- One half of the round weight that balances a haptic arm. Two equal halves face each other on one axis, so 60 are needed a year.
- Datum: the carrier's flat face, square to that axis.
- Carrier: a spigot of 9.95 mm, 12 long, with an M5 thread in its end. An M5 x 55 screw with a 15 mm washer holds both halves from outside.
- Inside go six tungsten slugs, 23.95 mm across and 52 long, 421 g each, shared equally between the halves.
- The whole weight must come to 3.4 kg, so this half adds 0.40 to 0.45 kg.
- The whole weight's centre of mass lies on the axis, 28 mm from the datum.
- It hangs sideways from the carrier with 33 N and swings with the arm, in sight of the user.

Six slugs give 2.53 kg, and the two halves must supply the rest. In 303 stainless this disc weighs 0.43 kg. In aluminium it would weigh 0.15 kg, and the arm would be short of more than half a kilogram.

The disc is turned, 76 mm across and 28 mm thick, with a 10 mm bore for the spigot. Six flat-bottomed pockets of 24 mm are then milled on a 50 mm circle. That packs the slugs closely: 1 mm of steel stays between neighbours and 1 mm outside them.

Each pocket is 26.1 mm deep, just over half a slug, so the two faces close before the slugs touch bottom. A floor of 1.9 mm hides them. Since every slug sits in both halves, the slugs also act as dowels, and one central screw is enough. The rim's edges have 0.5 mm chamfers.

The part in CadQuery (millimetres):

```python
"""Counterweight."""

import cadquery as cq

WEIGHT_SPIGOT = 10
WEIGHT_D = 76
WEIGHT_T = 28
SLUG_D, SLUG_L, SLUG_PCD, SLUGS = 24, 52, 50, 6  # tungsten balancing slugs inside the discs

weight = (
    cq.Workplane("XY")
    .circle(WEIGHT_D / 2)
    .extrude(WEIGHT_T)
    .edges("%CIRCLE")
    .chamfer(0.5)
    .faces(">Z")
    .workplane(origin=(0, 0, WEIGHT_T))
    .hole(WEIGHT_SPIGOT)
    .polarArray(SLUG_PCD / 2, 0, 360, SLUGS)
    .hole(SLUG_D, SLUG_L / 2 + 0.1)
)

result = weight
```
